- A controller board stands upright on a steel side plate. This piece spaces its upper edge from the plate and takes any pull on the heavy leads: up to 30 N, away from the board.
- Datum: the board's lower front corner and its underside. The side plate is 5 mm behind.
- M3 screws pass through plate and board 57.5 mm up, 8.5 and 91 mm along.
- The board's upper edge is 68 mm up. Its solder joints stick out behind by up to 2 mm.
- A cover's outer wall ends 72.2 mm up and reaches to 2.3 mm behind the board. It is notched for the leads: from 16 to 50 mm along, up to 10 mm in front of the board's underside, and from 77 to 83 mm along, up to 18 mm.
- Three heavy leads leave upwards 21, 33 and 45 mm along, and a bundle of thin ones at 80 mm.
- They are held with cable ties, 2.5 x 1 mm.
- 300 a year.

Two spacers are needed here anyway. Joined by a bar, they can also hold the leads, and the pull goes into the board's screws, not its terminals.

The bar is PETG, printed flat and solid, because the screws clamp on its two bosses. These are 7.6 mm across and 5 mm high. Between them the bar is only 2.4 mm thick, but for a rib at the heavy leads, and lies against the side plate, so 2.6 mm stays free for solder joints, and the cover's rim clears it by 0.3 mm.

Four saddles stand beyond the cover, from 73 to 80 mm up, one in line with each lead. Each is 6 mm wide and 9 mm high, with a 3.2 x 2 mm tunnel for the tie.

Without the rib a saddle would join the bar over 6 x 2.4 mm, and 30 N would pull there with about 2 MPa, along the layers. But the pull also tips the saddle outwards and lifts the bar between its screws. At the saddle's top it would run 7.8 mm above the middle of this neck and bend it with 234 N mm. Over a section modulus of 5.8 mm³ that is about 41 MPa, and more with a thick lead. Printed PETG breaks at about 45 MPa and should bear no more than half of that; the side plate behind the saddle relieves the neck only in part.

So the rib makes the bar 5 mm thick from 69 to 73 mm up and from 18 to 48 mm along, where the cover's notch leaves room. The pull then runs 6.5 mm above the neck's middle and bends it with 195 N mm; over 25 mm³ that is about 8 MPa. Below the rib the bar is 2.4 mm thick again, but the rib spreads the load: if 12 mm of the bar, twice a saddle's width, take the 234 N mm there, they bend with about 20 MPa. The lifting of the bar comes on top and needs a pull test. The thin leads' saddle keeps the 2.4 mm neck, since the 30 N are for the heavy leads.

The model, in OpenSCAD:

```openscad
/* Lead bar. Lies under the board as its two upper spacers. The supply, bed and hot-end leads and the thin ones are each tied to a saddle,
   so that no pull reaches a terminal, and leave round the side plate's rear edge. */

$fn = 96;

M3_HOLE = 3.4;
BOARD_HOLES = [[16.5, 76.5], [99, 76.5], [97.8, 28.3], [22.8, 28.3]];  // Arduino Mega pattern, as places along and up the side plate
BOARD_Y = 8;  // the board's lower front corner, also along and up the side plate; the model starts from it
BOARD_Z = 19;
SPACER_L = 5;
TERMINALS_X = [21, 33, 45];  // supply, bed and hot end, along the board
THIN_LEADS_X = 80;  // fans, thermistors and the X switch
BAR_T = 2.4;
BAR_BOSS_D = 7.6;
RIB_Y = 69;  // from here up to the heavy leads' saddles, in the cover's notch
RIB_T = 5;
SADDLE_W = 6;
SADDLE_Y = [73, 80];
SADDLE_H = 9;
SADDLE_TUNNEL = [3.2, 2];
eps = 0.01;

BOARD_FIXINGS = [for (h = BOARD_HOLES) [h[0] - BOARD_Y, h[1] - BOARD_Z]];

front = BOARD_FIXINGS[0][0];
rear = BOARD_FIXINGS[1][0];
y = BOARD_FIXINGS[0][1];
near = SADDLE_Y[0];
far = SADDLE_Y[1];
r = BAR_BOSS_D / 2;

module plate() {
    linear_extrude(BAR_T)
        hull()
            for (px = [front, rear], py = [y, near - r])
                translate([px, py]) circle(r);
}

// the rib stiffens the necks of the heavy leads' saddles
module rib() {
    translate([TERMINALS_X[0] - SADDLE_W / 2, RIB_Y, 0])
        cube([TERMINALS_X[2] - TERMINALS_X[0] + SADDLE_W, near - RIB_Y, RIB_T]);
}

module bosses() {
    linear_extrude(SPACER_L)
        for (px = [front, rear])
            translate([px, y]) circle(r);
}

module saddle() {
    difference() {
        union() {
            translate([-SADDLE_W / 2, near, 0])
                cube([SADDLE_W, far - near, SADDLE_H]);
            // root of the saddle, within the plate
            translate([-SADDLE_W / 2, near - 1, 0])
                cube([SADDLE_W, 2, BAR_T]);
        }
        translate([0, (near + far) / 2, SADDLE_H / 2])
            cube([SADDLE_W + 2 * eps, SADDLE_TUNNEL[0], SADDLE_TUNNEL[1]], center = true);
    }
}

module bar() {
    difference() {
        union() {
            plate();
            rib();
            bosses();
            for (x = concat(TERMINALS_X, [THIN_LEADS_X]))
                translate([x, 0, 0]) saddle();
        }
        for (px = [front, rear])
            translate([px, y, -eps])
                cylinder(d = M3_HOLE, h = SPACER_L + 2 * eps);
    }
}

translate([0, 0, -SPACER_L]) bar();
```
